Design the rear of two webs that carry a manipulator arm's mounting plate off a diving bell's spherical hull.

- Datum: the sphere's centre; x forward, y outboard, z up.
- Hull: steel, 914.5 mm outside radius.
- The web's rear face lies in the plane x = 486. The other web starts at x = 605.
- Mounting plate: steel, upright, its inner face at y = 905.5, from z = −692 to −518. Both joints are permanent.
- Load: with the arm stretched forward and 445 N at its palm, the plate pushes this web up with about 11 kN.
- Seawater; the bell carries anodes.
- Two a year.

At the plate's height the hull is some 420 mm away, because the sphere curves under. I let the web rise to meet it between about z = −440 and −290, where the gap is 190 to 270 mm.

It is one flat profile, cut from 19 mm S355 plate and welded at both ends. The inner edge is an arc of 774.7 mm radius, the hull's section at x = 486. The front face stands off the sphere by about 12 mm, which gives the weld room. The outer edge is 158 mm high and stops 8 mm short of the plate's top and bottom, for a fillet weld all round.

At the root the web is about 170 mm deep. The load bends it with 11 kN × 245 mm = 2.7 kN m on 19 × 170² / 6 = 92,000 mm³, only 29 MPa.

CAD program (OpenSCAD, mm):

```openscad
// Aft outrigger, drawn flat: x is outboard and y up from the sphere's centre, z runs aft from the web's front face (x = 505 in the brief).

$fn = 720;

T19 = 19.05;
T25 = 25.4;
T38 = 38.1;
ROOT_GAP = 0.1;  // between pieces that are welded
HULL_R = 914.5;
HULL_Z = 1530;
ARM_Y = -950;
BOX_Z = 838;
BOX = [160, 148, 174];
eps = 0.01;

// Diameter at which a plate is cut to meet the hull, that far from the hull's centre.
function hull_cut(offset) = 2 * sqrt(pow(HULL_R + ROOT_GAP, 2) - pow(offset, 2));

OUTRIGGER_END = -ARM_Y - T38 / 2 - T25;
x = 486;
root = [-440, -290];

low = BOX_Z - HULL_Z;

module plate() {
    difference() {
        linear_extrude(T19)
            polygon([
                [OUTRIGGER_END, low + 8],
                [OUTRIGGER_END, low + BOX[2] - 8],
                for (z = [root[1], root[0]])
                    [sqrt(pow(HULL_R, 2) - pow(x, 2) - pow(z, 2)) - 15, z + 15]
            ]);
        translate([0, 0, -eps])
            cylinder(d = hull_cut(x) - 2 * ROOT_GAP, h = T19 + 2 * eps);
    }
}

plate();
```
